A hollow rod carries thrust from a cylinder's piston to a load cell. Its datum is the shoulder on the piston, into which it screws by M26 × 1.5, 20 mm deep. A ball screw runs up inside, and the 19.7 mm plastic guide on its tip slides from 13 mm below the shoulder to 219 mm above it. At 289 mm a jam nut bears on the rod's end, and an M22 × 1.5 stud enters by 19 mm, give or take 0.75 mm. Outside, a 30 mm composite bush and a rubber wiper rub at up to 250 mm/s; at the shortest stroke, with the buffer squeezed, the wiper reaches 280 mm. The force is 3.9 kN either way, or about 5.4 kN in an overrun. Fitters must be able to hold the rod while they tighten both threads. Sixty are made yearly, six for each machine.

Two surfaces matter: the bore for the guide and the outside for bush and wiper. They must be concentric, so the bore comes first. Thick C45 tube is drilled and reamed to 20 mm H8 over 250 mm, a little further than the guide travels. The outside is then turned and ground on centres in that bore, to 29.91 mm, and hard-chromed against wear and scratches, 0.03 mm thick. It is ground again on the same centres to its final 29.95 mm, which leaves 0.02 mm of chrome and keeps the play in the bush.

The weakest section is the undercut behind the M26 thread, 23.75 mm outside and 20 mm inside, or 129 mm². It sees 3,900 / 129 = 30 MPa, and 42 MPa in an overrun, so plain C45 is ample.

The far end is opened to 20.5 mm, the core of the M22 thread, which is 24 mm deep and so leaves room to adjust the stud. Two spanner flats, 27 mm across, take up only the last 8 mm. They begin at 281 mm, so their edges never reach the wiper.

The model, in OpenSCAD:

```openscad
// Push rod. Its shoulder, which seats on the piston, lies on z = 0.

$fn = 96;
eps = 0.01;

LEAD_IN = 0.5;  // chamfer of bores, spigots and shaft ends
FINE = 1.5;  // pitch of the large threads
PISTON_THREAD = 26;
ROD_D = 30;
ROD_L = 289;
ROD_PLAY = 0.05;
ROD_BORE = 20;  // reamed to H8 as far as the tip guide runs
ROD_BORE_L = 250;
ROD_THREAD_L = 20;
ROD_END_THREAD = 22;
ROD_TAP = 24;
ROD_FLATS = 27;  // for a spanner; they never enter the wiper
ROD_FLATS_L = 8;

ROD_CORE_D = ROD_END_THREAD - FINE;
ROD_CORE_L = ROD_THREAD_L + ROD_L - ROD_BORE_L;

d = ROD_D - ROD_PLAY;

// A hole down from z = 0, open at the top.
module hole(d, depth) {
    translate([0, 0, -depth])
        cylinder(d = d, h = depth + eps);
}

// A turned piece, from the (diameter, z) points of its half section.
module turned(points) {
    rotate_extrude()
        polygon([for (p = points) [p[0] / 2, p[1]]]);
}

// Diameter and width of a thread's undercut (DIN 76).
function relief(d, pitch) = [d - 1.5 * pitch, 2 * pitch];

// Outline of a thread from its tip at z - length up to its shoulder at z.
function stud(d, pitch, z, length) =
    let (undercut = relief(d, pitch), neck = undercut[0], width = undercut[1], lead = 0.75 * pitch)
    [
        [d - 2 * lead, z - length],
        [d, z - length + lead],
        [d, z - width],
        [neck, z - width],
        [neck, z]
    ];

// A chamfered outer edge at the top face z, from the diameter to the face.
function edge(d, z, size = LEAD_IN) = [[d, z - size], [d - 2 * size, z]];

// Two flats from z up to the end face, which is length further.
module spanner_flats(across, z, length) {
    for (a = [0, 180])
        rotate([0, 0, a])
            translate([across / 2, -across / 2, z])
                cube([across, across, length + eps]);
}

difference() {
    turned(concat(
        [[ROD_BORE, -ROD_THREAD_L]],
        stud(PISTON_THREAD, FINE, 0, ROD_THREAD_L),
        [[d, 0]],
        edge(d, ROD_L),
        [[ROD_BORE, ROD_L]]
    ));
    translate([0, 0, ROD_L]) {
        hole(ROD_END_THREAD, ROD_TAP);
        hole(ROD_CORE_D, ROD_CORE_L);
    }
    spanner_flats(ROD_FLATS, ROD_L - ROD_FLATS_L, ROD_FLATS_L);
}
```
